Floor and back wall are wanted for the control box on a welding positioner's side plate, 300 a year; complete, the box weighs about 5 kg. Positions are (fore-aft, height above the box's underside). The plate has M6 threads at −85 and 30, heights 13 and 121; M5 threads for a switchgear rail at (−115, 70) and (47, 70); an M4 earth thread at (45, 10); and a 32 mm cable way at (92, 17). End panels, 2 mm thick, have outer faces at −154 and 134. A lid closes the top at 135.5 and the side 145.5 out from the plate. Inside go a motor drive (two M4, 96 apart), a terminal strip (two M2.5, 32 apart), a relay board (four M3, 51 by 87), a cable clip (M4) and an earth stud. Four cables with M12 glands come down from a hood above, close to the plate. The drive needs air.

Everything heavy should hang on the side plate, so wall and floor are one bent sheet of 2 mm DC01, 284 mm long to fit between the panels. The wall repeats the plate's threads as clearance holes. The rail's screws therefore pass into 12 mm plate behind and not into sheet.

A second, shorter bend at the top makes a ledge 116 mm long and 40 mm wide. The four glands stand on it, 26 mm apart and 20 mm from the plate, so the lid comes off without disturbing their cables.

The floor takes pressed-in nuts for drive, strip and clip, because 2 mm is too thin for a sound M4 thread, and a nut that cannot turn lets one person fit them from above. Pressed-in standoffs hold the relay board off the wall. Twelve slots, 24 by 3 mm, let air in beside the drive, from below where spatter does not fall. They can't let it out again: lid, end panels and plate close the box above, so with these slots alone the warm air stays and the drive gets no draught. The designer of the end panel at 134 is therefore asked for twelve slots of the same size, and the drive depends on them. They stand upright at 10 mm pitch, centred 71 mm out from the plate, from height 102 to 126, which is 6 mm below the panel's top bend. The relay board's place on the wall ends 17 mm short of that panel, so it leaves them open.

The part in build123d (millimetres):

```python
"""Box body, drawn where it stands on the positioner: its underside is at z = 190, the side plate's face at x = -266 with the box toward -x, and y is the brief's fore-aft position."""

from collections import namedtuple
from build123d import *

CUT = Mode.SUBTRACT
UP = (0, 0, 1)
CLEAR = {3: 3.4, 4: 4.5, 5: 5.5, 6: 6.6, 8: 9, 10: 11}  # ISO 273 clearance holes
CLINCH = {2.5: (4.2, 6.3, 1.5), 3: (4.2, 6.3, 1.5), 4: (5.4, 7.9, 2)}  # self-clinching nuts: hole, body, height
Tap = namedtuple("Tap", "size mouths along depth blind", defaults=[False])


def shifted(points, by):
    return [(x + by[0], y + by[1]) for x, y in points]


def level(points, z):
    return [(x, y, z) for x, y in points]


RAIL_X = 260
PLATE_T = 12
PLATE_OUT = RAIL_X + PLATE_T / 2
LEFT_WAY = (92, 207)
SKIN_T, SHEET_T, BEND_R = 1.5, 2, 1.5
LEAD_GROMMET = (16, 12)
BOX_X = -413
BOX_FRONT = -154
BOX_REAR = 134
BOX_BOTTOM = 190
BOX_TOP = 327
WALL_X = -PLATE_OUT - SHEET_T
GLAND_X = -286
GLAND_Y = -41
GLAND_PITCH = 26
GLAND_HOLE = 12.2
GLANDS = [(GLAND_X, GLAND_Y + k * GLAND_PITCH) for k in (-1.5, -0.5, 0.5, 1.5)]  # table motor, two limit switches, emergency stop
LEDGE_W = 40
LEDGE_L = 116
BOX_SCREWS = [(y, z) for y in (-85, 30) for z in (203, 311)]
DIN_Y = -34
DIN_Z = 260
DIN_L = 176
DIN_SCREWS = [(DIN_Y + s * (DIN_L / 2 - 7), DIN_Z) for s in (-1, 1)]
BOARD_AT = (85, 270)
BOARD_W = 60
BOARD_H = 96
STANDOFF_D = 4.2
BOARD_HOLES = [(x * (BOARD_W / 2 - 4.5), y * (BOARD_H / 2 - 4.5)) for x in (-1, 1) for y in (-1, 1)]
DC_DRIVE_AT, DC_DRIVE_SCREWS = (-384, -20), [(0, -48), (0, 48)]
STRIP_AT = (-362, 70)
STRIP_SCREWS = [(0, -16), (0, 16)]
EARTH_AT = (-305, 112)
FRAME_EARTH_AT = (45, 200)
CONDUIT_CLIP_AT = (-340, 82)
CONDUIT_REACH = 13
CONDUIT_SCREW = CONDUIT_CLIP_AT[0], CONDUIT_CLIP_AT[1] - CONDUIT_REACH
BOX_VENTS = [(-356, -110 + 12 * k) for k in range(12)]
BOX_FLOOR_NUTS = [Tap(4, level(shifted(DC_DRIVE_SCREWS, DC_DRIVE_AT) + [CONDUIT_SCREW], BOX_BOTTOM), UP, SHEET_T),
                  Tap(2.5, level(shifted(STRIP_SCREWS, STRIP_AT), BOX_BOTTOM), UP, SHEET_T)]


def facing(at, way):
    return Plane(at, z_dir=way).location


def rod(diameter, start, end, mode=Mode.ADD):
    with Locations((0, 0, (start + end) / 2)):
        Cylinder(diameter / 2, abs(end - start), mode=mode)


def nut_holes(nuts):
    for nut in nuts:
        with Locations(*[facing(mouth, nut.along) for mouth in nut.mouths]):
            rod(CLINCH[nut.size][0], 0, nut.depth, CUT)


def bent(outline, thickness, plane):
    """The section of a bent sheet along the outline of one face; the metal lies to its left."""
    points = [Vector(p) for p in outline]
    ways = [(b - a).normalized() for a, b in zip(points, points[1:])]
    lefts = [Vector(-w.Y, w.X) for w in ways]
    mitres = [lefts[0], *[(a + b) / (1 + a.dot(b)) for a, b in zip(lefts, lefts[1:])], lefts[-1]]
    other = [p + m * thickness for p, m in zip(points, mitres)]
    with BuildSketch() as strip:
        Polygon(*other, *points[::-1], align=None)
        for k in range(1, len(points) - 1):
            outer, inner = (points[k], other[k]) if ways[k - 1].cross(ways[k]).Z > 0 else (other[k], points[k])
            fillet(strip.vertices().sort_by_distance(inner)[0], BEND_R)
            fillet(strip.vertices().sort_by_distance(outer)[0], BEND_R + thickness)
    return plane * strip.sketch


PANEL_TOP = BOX_TOP - SKIN_T
BOX_BODY_OUTLINE = [(BOX_X + 6, BOX_BOTTOM), (-PLATE_OUT, BOX_BOTTOM), (-PLATE_OUT, BOX_TOP - 6)]
BOX_WALL_HOLES = [(BOX_SCREWS, CLEAR[6]), (DIN_SCREWS, CLEAR[5]), ([FRAME_EARTH_AT], CLEAR[4]), ([LEFT_WAY], LEAD_GROMMET[0])]
STANDOFFS = shifted(BOARD_HOLES, BOARD_AT)
BOX_VENT = 24, 3

with BuildPart() as body:
    extrude(bent(BOX_BODY_OUTLINE, SHEET_T, Plane.XZ.offset(SHEET_T - BOX_REAR)), BOX_REAR - BOX_FRONT - 2 * SHEET_T, dir=(0, -1, 0))
    ledge = [BOX_BODY_OUTLINE[-1], (-PLATE_OUT, PANEL_TOP), (-PLATE_OUT - LEDGE_W, PANEL_TOP)]
    extrude(bent(ledge, SHEET_T, Plane.XZ.offset(-GLAND_Y)), LEDGE_L / 2, both=True)
    with Locations(*GLANDS):
        rod(GLAND_HOLE, PANEL_TOP - SHEET_T, PANEL_TOP, CUT)
    with BuildSketch(Plane.YZ.offset(WALL_X)):
        for points, diameter in BOX_WALL_HOLES + [(STANDOFFS, STANDOFF_D)]:
            with Locations(*points):
                Circle(diameter / 2)
    extrude(amount=SHEET_T, mode=CUT)
    with BuildSketch(Plane.XY.offset(BOX_BOTTOM)):
        with Locations(*BOX_VENTS):
            SlotOverall(*BOX_VENT)
        with Locations(EARTH_AT):
            Circle(2)
    extrude(amount=SHEET_T, mode=CUT)
    nut_holes(BOX_FLOOR_NUTS)

result = body.part
```
